A coreless motor drives each rotor of a small quadcopter through one pair of spur gears. Design the small one. The datum is the motor's front face.

- Motor shaft: plain, 1.0 mm, ending 5.0 above the face. The bearing's nose stands 0.5 high.
- Mating gear: acetal, 58 teeth, module 0.35, 20° pressure angle, profile shift -0.4, teeth thinned by 0.1 for backlash. Its face runs from 1.6 to 4.1 above the datum.
- Centre distance: 11.725.
- Torque: up to 1.5 mN·m, one way, at about 35,000 rpm.
- No lubrication by the owner, and low noise.
- Four per craft, 400,000 a year.

Twice the centre distance over the module gives 67 teeth in all, so the pinion has 9. So few teeth would be deeply undercut. A shift of +0.4 thickens their roots, matches the gear's -0.4 and keeps the centres standard. About 0.47 would clear the undercut fully, so a trace remains. The gear already carries the backlash, so these teeth are full. Each flank is a spline through nine points of the true involute, on a straight radial foot inside the base circle. A single arc would stray up to 0.014 mm from the involute, enough to add noise at this speed. The mould must be cut to the same curve.

The force is 1.5 / 1.575 = about 1 N. Over the 2.5 mm face, with a form factor of 0.3, the root stress is about 4 MPa, which is light for nylon. PA6 against acetal also wears less than either against itself.

The pinion is 3.6 mm long and overlaps the gear's face at both ends, so small errors in pressing depth cost no contact.

The shaft is plain, so the grip comes from a 0.95 mm bore, 0.05 mm tight, with a countersunk mouth to start it. About 0.8 mm of nylon remains between shaft and tooth root.

CAD program (build123d, mm):

```python
"""Pinion. z = 0 is its countersunk end, which sits 1.1 above the motor's front face; +z points away from the motor."""

import math
from build123d import *

MODULE = 0.35
PINION_TEETH = 9
SHIFT = 0.4
MOTOR_SHAFT_D = 1.0
PINION_L = 3.6
PINION_PRESS = 0.05


def tan(degrees):
    return math.tan(math.radians(degrees))


def polar(radius, degrees, x=0):
    return x + radius * math.cos(math.radians(degrees)), radius * math.sin(math.radians(degrees))


def teeth(count, shift, backlash):
    """Involute spur teeth of 20 degrees, the first on +x, so few that their roots lie inside the base circle: the feet there are radial."""
    pitch = MODULE * count / 2
    base, tip, root = pitch * math.cos(math.radians(20)), pitch + MODULE * (1 + shift), pitch - MODULE * (1.25 - shift)
    involute = lambda r: math.tan(a := math.acos(min(base / r, 1))) - a
    thick = MODULE * (math.pi / 2 + 2 * shift * tan(20)) - backlash
    half = lambda r: math.degrees(thick / (2 * pitch) + involute(pitch) - involute(r))
    flank = [base + (tip - base) * (k / 8) ** 2 for k in range(9)]  # radii, closer toward the base circle, where the involute bends most
    step, edges = 360 / count, []
    for turn in (k * step for k in range(count)):
        edges += [Edge.make_line(polar(root, turn - half(root)), polar(base, turn - half(base))),
                  Edge.make_spline([polar(r, turn - half(r)) for r in flank]),
                  Edge.make_line(polar(tip, turn - half(tip)), polar(tip, turn + half(tip))),
                  Edge.make_spline([polar(r, turn + half(r)) for r in reversed(flank)]),
                  Edge.make_line(polar(base, turn + half(base)), polar(root, turn + half(root))),
                  Edge.make_line(polar(root, turn + half(root)), polar(root, turn + step - half(root)))]
    return Face(Wire(edges))


with BuildPart() as pinion:
    with BuildSketch():
        add(teeth(PINION_TEETH, SHIFT, 0))
    extrude(amount=PINION_L)
    with Locations(Plane((0, 0, 0), z_dir=(0, 0, -1))):
        CounterSinkHole((MOTOR_SHAFT_D - PINION_PRESS) / 2, MOTOR_SHAFT_D / 2 + 0.25, counter_sink_angle=90)

result = pinion.part
```
